Four limit switches in a valve actuator each need a cam; that makes 16,000 cams a year.

The cams stand on each other on an 8 mm shaft that turns 90°, or 98° at its stops. The switches are stacked too, 6.4 mm apart. Each has a roller of 2.4 mm radius on a light lever, and trips when the roller's near side is pushed out to 9.9 mm from the shaft's axis. The switch bodies begin 17 mm from the axis. On another side the gear motor begins 11.9 mm from it, over the stack's full height, and two of the lobes sweep past it.

Every cam must be set by itself, at any angle, with a small key, and then stay put. The fitter does this with the cams and switches in place. All four should be the same part. A switch trips with its lobe about 22° from the roller, and the lobe then moves away by up to a full stroke. Loads are a few newtons, indoors in a sealed housing.

At 16,000 a year a die pays, and zinc casts small shapes closely and holds a set screw's thread better than plastic.

The height is 6.4 mm, the switches' pitch, so the stack spaces itself. The round part has an 8 mm radius. The lobe is a 4 mm radius set 7 mm out, so its tip reaches 11 mm, 1.1 mm past the trip point, 0.9 mm short of the motor and well short of the switch bodies. The motor leaves no room for a longer lobe. Both are round arcs, which the roller can climb.

An M3 set screw enters opposite the lobe. The wall there is 4 mm, so a 4 mm screw ends flush, and the roller never gets that far round. A cored hole through the lobe evens out the thickness. The sides have 1° of draft. Only the bore, reamed to 8.03 mm, and the thread are machined.

The model, in CadQuery:

```python
"""Cam."""

from math import radians, tan
import cadquery as cq

CAM_SHAFT_D = 8
CAM_R = 8
CAM_DRAFT = 1
LOBE_X = 7
LOBE_R = 4
CAM_SCREW = (3, 4)
SWITCH_T = 6.4
CAM_H = SWITCH_T


def slope(angle):
    return tan(radians(angle))


def cam_form():
    """One for each switch, set by itself; they stand on each other."""
    cam = cq.Workplane("XY").circle(CAM_R).extrude(CAM_H, taper=CAM_DRAFT)
    lobe = cq.Workplane("XY").center(LOBE_X, 0).circle(LOBE_R).extrude(CAM_H, taper=CAM_DRAFT)
    core = (
        cq.Workplane("XY")
        .center(LOBE_X + 0.5, 0)
        .circle(2.6 / 2 + CAM_H * slope(2.3))
        .extrude(CAM_H, taper=2.3)
    )
    return cam.union(lobe).cut(core)  # cored


form = cam_form()
shaft = cq.Workplane("XY").circle((CAM_SHAFT_D + 0.03) / 2).extrude(CAM_H)
screw = (
    cq.Workplane("YZ", origin=(-CAM_R, 0, CAM_H / 2))
    .circle(CAM_SCREW[0] / 2)
    .extrude(CAM_R * 1.5 / 2, both=True)
)

result = form.cut(shaft).cut(screw)
```
